- Job: the floor that carries the hydraulic power pack, charger and control box in a trolley's chassis.
- Datum: x from the chassis middle, y rearward, z above the path.
- Chassis walls: 3 mm steel, inner faces at x = ±200.
- The units stand on z = 68. Nothing may hang below z = 60.
- Power pack, 12 kg: tapped M8 in its base at x = -105 ±41, y = 540 ±25.
- Charger, 2.2 kg: M5 from above at x = -60 ±108, y = 950 ±40.
- Control box, about 3 kg: M5 from above at x = 62 ±65, y = 570 ±212. Small screw heads and the ends of standoffs lie under it at (15, 715), (15, 755), (104, 715), (104, 755), (62 ±55, 620 ±45) and (62 ±70, 475 ±48).
- Cranks turn at both ends: stay between y = 294 and 1056.
- Oil drips and spray. 60 a year.

Three units totalling some 17 kg have to stand between two steel walls, with only 8 mm from their feet to the lowest allowed point. I use 2 mm S235 sheet, laser cut and bent, which welds straight to the walls. Its underside is then at 66, and the 4.4 mm heads of the power pack's M8 screws end at 61.6.

The tray is 400 wide and 760 long, 1 mm inside the cranks' room at each end. Its long sides are held by the walls. The two free edges are turned up 30 mm, which stiffens them across the 400 mm span.

The charger and control box are screwed from above, where nobody can hold a nut underneath, so their eight holes are 6.4 mm for M5 clinch nuts. Twelve holes of 14 mm let the control box sit flat over its own screws and standoffs. Four 12 mm holes near the corners drain oil and water.

The part in FreeCAD (millimetres):

```python
"""Floor tray."""

import FreeCAD as App
import Part
from FreeCAD import Vector

CLEAR = {3: 3.4, 4: 4.5, 5: 5.5, 6: 6.6, 8: 9, 10: 11, 12: 13.5}  # clearance holes, ISO 273 medium
CLINCH_HOLE = {4: 5.4, 5: 6.4, 6: 8.7}
SKIN = 2
TUB_IN = 200  # from the chassis middle to the walls' inner faces
FLOOR_Y = (295, 1055)
PACK_AT, PACK_SCREWS = (-105, 540), [(x, y) for x in (-41, 41) for y in (-25, 25)]
CHARGER_AT, CHARGER_SCREWS = (-60, 950), [(x, y) for x in (-108, 108) for y in (-40, 40)]
CONTROL_AT = (62, 570)
CONTROL_BOLTS = [(x, y) for x in (-65, 65) for y in (-212, 212)]
FLOOR_NUTS = [(at[0] + x, at[1] + y) for at, spots in ((CHARGER_AT, CHARGER_SCREWS), (CONTROL_AT, CONTROL_BOLTS)) for x, y in spots]
CONTACTOR_AT, FUSE_AT, CONTROLLER_AT, BOARD_AT = (-47, 165), (42, 165), (0, 50), (0, -95)
BOARD_HOLES = [(x, y) for x in (-70, 70) for y in (-48, 48)]
SMALL_SCREWS, CONTROLLER_SCREWS = [(0, -20), (0, 20)], [(x, y) for x in (-55, 55) for y in (-45, 45)]


def shifted(spots, by):
    return [(u + by[0], v + by[1]) for u, v in spots]


def rounded_block(y0, y1, z0, z1, r):
    """A block across the tub, with its two long bottom edges rounded."""
    block = Part.makeBox(2 * TUB_IN, y1 - y0, z1 - z0, Vector(-TUB_IN, y0, z0))
    edges = [e for e in block.Edges if abs(e.CenterOfMass.x) < 1e-6 and abs(e.CenterOfMass.z - z0) < 1e-6]
    return block.makeFillet(r, edges)


def drills(d, spots):
    """Cylinders that reach through the floor."""
    return [Part.makeCylinder(d / 2, SKIN + 2, Vector(x, y, -1)) for x, y in spots]


def make_floor_tray():
    """Carries power pack, charger and control box; its underside is z = 0 here, which lies 66 above the path"""
    y0, y1 = FLOOR_Y
    tray = rounded_block(y0, y1, 0, 30, 2 * SKIN)
    tray = tray.cut(rounded_block(y0 + SKIN, y1 - SKIN, SKIN, 40, SKIN))
    holes = drills(CLEAR[8], shifted(PACK_SCREWS, PACK_AT))
    holes += drills(CLINCH_HOLE[5], FLOOR_NUTS)
    holes += drills(14, shifted(control_screws() + shifted(BOARD_HOLES, BOARD_AT), CONTROL_AT))  # room for the heads under the box
    holes += drills(12, [(x, y) for x in (-180, 180) for y in (y0 + 25, y1 - 25)])  # drains
    return tray.cut(holes)


def control_screws():
    return shifted(SMALL_SCREWS, CONTACTOR_AT) + shifted(SMALL_SCREWS, FUSE_AT) + shifted(CONTROLLER_SCREWS, CONTROLLER_AT)


result = make_floor_tray()
Part.show(result)
```
